A muffler's inlet tube needs a second hold inside the body, so that the pipe can't lever the thin shell. Please design it; 3,000 a year.

Zero is a point on the tube's axis. The tube runs from 61 outside that point to 34 inside it, and the shell end is held at 55 outside. Two flat baffles, 1.2 thick, stand parallel to the axis, 50 either side of it. The shell's inner face curves round zero at a radius of 54, about a line square to the baffles.

The baffles and your part go in first. The tube, 55 outside, is pushed in afterwards from outside, where no torch can follow, and can be expanded to 55.4. A fitter's pull puts about 380 N across the tube here, parallel to the baffles. The part may run 200 K hotter than the shell.

No torch reaches the joint, so the tube has to be gripped by expanding it. That calls for a closed ring: 80 outside with a 55.4 hole, leaving 12 mm of metal all round. The 55 tube slides in and then swells tight.

The ring sits 25 inside zero, about 80 from the outer hold, and the tube passes 9 beyond it. Its edge is then 47 from zero, clear of the shell's 54.

Two ears, 32 wide, reach to the baffles and turn up into legs 18 high, for spot welds. Outside the legs it measures exactly 100. Each leg takes 190 N along the baffle's face, in shear.

At 200 K hotter it grows 100 x 12e-6 x 200 = 0.24 mm. The narrow legs press on the baffles' flat sheet, some 30 mm clear of their stiff rims, where it can give.

It is one piece of 1.5 aluminised DC01, laser cut and bent twice on the brake, with 3 mm corners.

CAD program (FreeCAD, mm):

```python
"""Stub bracket. Its narrow legs meet the baffles far from their rims, where they give as it grows with heat.

The origin is on the tube's axis, at the ring's inner face, 25 inside the brief's zero. Z points along the tube to the outside,
so the legs turn outwards; X is square to the baffles.
"""

import FreeCAD as App
import Part
from FreeCAD import Vector

SLIP = 0.4  # play of what slips together before welding
INLET_D = 50
STUB_T = 2.5
STUB_D = INLET_D + SLIP + 2 * STUB_T
BRACKET_D = 80
BRACKET_T = 1.5
BRACKET_L, BRACKET_W, BRACKET_LEG, BRACKET_CORNER = 100, 32, 18, 3  # its ears reach from baffle to baffle
EPS = 0.01


def rounded_box(length, z, radius):
    """Box from z up to the legs' ends, with its two lower edges along Y rounded."""
    box = Part.makeBox(length, BRACKET_W, BRACKET_LEG - z, Vector(-length / 2, -BRACKET_W / 2, z))
    edges = [
        e for e in box.Edges
        if abs(e.CenterOfMass.z - z) < EPS and abs(e.CenterOfMass.x) > length / 2 - EPS
    ]
    return box.makeFillet(radius, edges)


t = BRACKET_T
inside = rounded_box(BRACKET_L - 2 * t, t, t)
bracket = rounded_box(BRACKET_L, 0, 2 * t).cut(inside)
bracket = bracket.fuse(Part.makeCylinder(BRACKET_D / 2, t)).removeSplitter()

# inner corners between the ring and the ears
corners = [
    e for e in bracket.Edges
    if isinstance(e.Curve, Part.Line)
    and abs(e.tangentAt(e.FirstParameter).z) > 1 - 1e-6
    and abs(e.CenterOfMass.z - t / 2) < EPS
]
bracket = bracket.makeFillet(BRACKET_CORNER, corners)

# outer corners at the legs' ends
corners = [
    e for e in bracket.Edges
    if e.CenterOfMass.z > BRACKET_LEG - EPS and abs(e.CenterOfMass.y) > BRACKET_W / 2 - EPS
]
bracket = bracket.makeFillet(BRACKET_CORNER, corners)

result = bracket.cut(Part.makeCylinder(STUB_D / 2, t))
Part.show(result)
```
